- One of two folding blades of a drone rotor that turns clockwise, seen from above.
- Four in each drone, 240,000 a year.
- Datum: the blade's pivot axis, 5 mm from the rotor's shaft; bell top z = 0; x toward the tip; mm.
- Pivot: a post 3.8 across, between the bell and a hub bar at z = 5.3. The blade must swing freely on it.
- A round boss, 3.3 across, stands on the shaft at x = -5.
- At the blade's height, the nearest fixed part of the drone lies 67 from the shaft.
- The pair lifts 0.49 N at 7,800 rpm with little power, and up to 0.8 N at 10,000 rpm.
- It may strike grass, twigs or fingers.

Low power in hover wants the largest rotor that fits. The tip lies 59.4 mm from the pivot, 64.4 mm from the shaft, which leaves under 3 mm to the nearest fixed part.

The blade is moulded in plain nylon. It bends rather than breaks when it strikes something, and it fills a trailing edge of 0.4 mm. The sections are cambered, with a round nose, and thin out from about 1.3 mm to 0.9 mm toward the tip. Seen from above, the blade is widest about 20 mm out, at 16.2 mm. Pitch falls from about 16° there to 5° near the tip, where the air comes in faster.

The root is a ring of 5.9 mm with a 4.0 mm bore, 5.1 mm high, so it has 0.2 mm of play on the post and in height. At 10,000 rpm a blade of 0.9 g pulls with about 30 N, or 3.1 MPa over the ring's two sides. A flat on the ring's back takes the gate and keeps it clear of the boss.

The model, in CadQuery:

```python
"""Blade B. For the rotors that turn clockwise."""

import math
import cadquery as cq

POST_D = 3.8
HUB_Z = 5.3
ROOT_D = 5.9
ROOT_PLAY = 0.1
ROOT_FLAT = 2.7
BLADE_EDGE = 0.4  # the trailing edge, as thin as plain nylon fills it
AEROFOIL = (1.4845, -0.63, -1.758, 1.4215, -0.518)  # half thickness of the NACA four-digit series
BLADE = [(2, 1.9, 3.7, -1.9, 3.2, 0.1, 1.9), (7, 4.9, 4.4, -4.8, 1.8, 0.35, 1.4), (12, 6.7, 5, -7.5, 0.7, 0.6, 1.25), (18, 7.1, 5, -9.1, 0.2, 0.75, 1.2),
         (24, 6.8, 4.3, -9.4, 0, 0.75, 1.15), (31, 6.2, 3.4, -8.8, 0.2, 0.7, 1.1), (38, 5.6, 2.8, -7.7, 0.5, 0.6, 1.05), (45, 4.9, 2.4, -6.6, 0.9, 0.5, 1),
         (52, 4, 2.3, -5.3, 1.3, 0.35, 0.9), (56.5, 3.3, 2.3, -4.5, 1.6, 0.25, 0.85), (59.4, 2.8, 2.4, -3, 1.9, 0.15, 0.8)]


def blade_point(row, share, rise=0.0):
    """A point over a section's mean line, at a share of its chord from the leading edge."""
    x, y0, z0, y1, z1, camber, _ = row
    return cq.Vector(x, y0 + (y1 - y0) * share, z0 + (z1 - z0) * share + 4 * camber * share * (1 - share) + rise)


def aerofoil(row, steps=6):
    """A section with a round nose, drawn from the trailing edge's lower corner to its upper one."""
    half = lambda share: row[6] * sum(factor * share ** (power or 0.5) for power, factor in enumerate(AEROFOIL)) + share * BLADE_EDGE / 2
    points = [blade_point(row, (k / steps) ** 2, math.copysign(half((k / steps) ** 2), k)) for k in range(-steps, steps + 1)]
    return cq.Wire.assembleEdges([
        cq.Edge.makeSpline(points, parameters=list(range(len(points)))),
        cq.Edge.makeLine(points[-1], points[0]),
    ])


def make_blade_a():
    """For the rotors that turn anticlockwise."""
    root = cq.Workplane("XY", origin=(0, 0, ROOT_PLAY)).circle(ROOT_D / 2).extrude(HUB_Z - 2 * ROOT_PLAY)
    bore = cq.Workplane("XY").circle(POST_D / 2 + ROOT_PLAY).extrude(HUB_Z)
    flat = (
        cq.Workplane("XY")
        .box(ROOT_D - ROOT_FLAT, 2 * ROOT_D, HUB_Z, centered=(False, True, False))
        .translate((-ROOT_D, 0, 0))
    )
    return (
        cq.Workplane(obj=cq.Solid.makeLoft([aerofoil(row) for row in BLADE]))
        .union(root)
        .cut(bore)
        .cut(flat)
    )


result = make_blade_a().mirror("XZ")
```
